This part holds a loose post upright at the corner of a stacking rack. Heights are from the floor. It stands on a pressed foot whose crown, at 52 mm, is flat over 62 mm and then curves down; a 20 mm hole in the crown's middle lets zinc and rain out of the part. The post is galvanized tube, 60 mm outside and 1,200 mm long; it rests on that crown and is pulled out by hand.

Two rails, 30 mm wide and 70 mm high with their tops at 180 mm, are welded to the part at right angles. Their ends are hollowed to a 35 mm radius about its axis.

A leaning, loaded post brings a moment of 0.5 kNm. Its top may wander no more than 20 mm from true. The part may reach 340 mm above the floor, or piled empties get too tall. It lives outdoors. We need 40,000 a year.

The rails' hollowed ends call for a 70 mm round, so I take S235 tube with a 3 mm wall. The 64 mm bore leaves the post 2 mm a side, room for zinc on both faces and for small runs.

That play sets the length. At 250 mm the post's top can move 4/250 x 1,200 - 2 = 17 mm; at 200 mm it would be 22 mm, over the limit. The top comes to 302 mm above the floor.

The post's moment becomes a side push of roughly 2.2 kN at the mouth, 122 mm above the rails. That bends the tube to 2,200 x 122 / 10,100 = 27 MPa, so the wall is ample.

Each piece is faced, ringed and parted off in one turning cycle, then tumbled so no burr catches the post. The ring is 0.5 mm deep, 12 mm below the mouth. Both ends are square and open. It is galvanized with the welded base.

The part in CadQuery (millimetres):

```python
"""Socket. z = 0 is its lower end, on the foot's crown, 52 mm above the floor."""

import cadquery as cq

SOCKET_D, SOCKET_L = 70, 250
SOCKET_WALL = 3  # bore 64: 2 a side round the 60 post tube, before the zinc
RING_R, RING_DEEP, RING_DROP = 20, 0.5, 12  # shallow hollow round the socket, below its mouth


def round_tube(d, wall, length):
    return cq.Workplane("XY").circle(d / 2).circle(d / 2 - wall).extrude(length)


ring = (
    cq.Workplane("XZ")
    .moveTo(SOCKET_D / 2 - RING_DEEP + RING_R, SOCKET_L - RING_DROP)
    .circle(RING_R)
    .revolve(360, (0, 0, 0), (0, 1, 0))
)

socket = round_tube(SOCKET_D, SOCKET_WALL, SOCKET_L).cut(ring)

result = socket
```
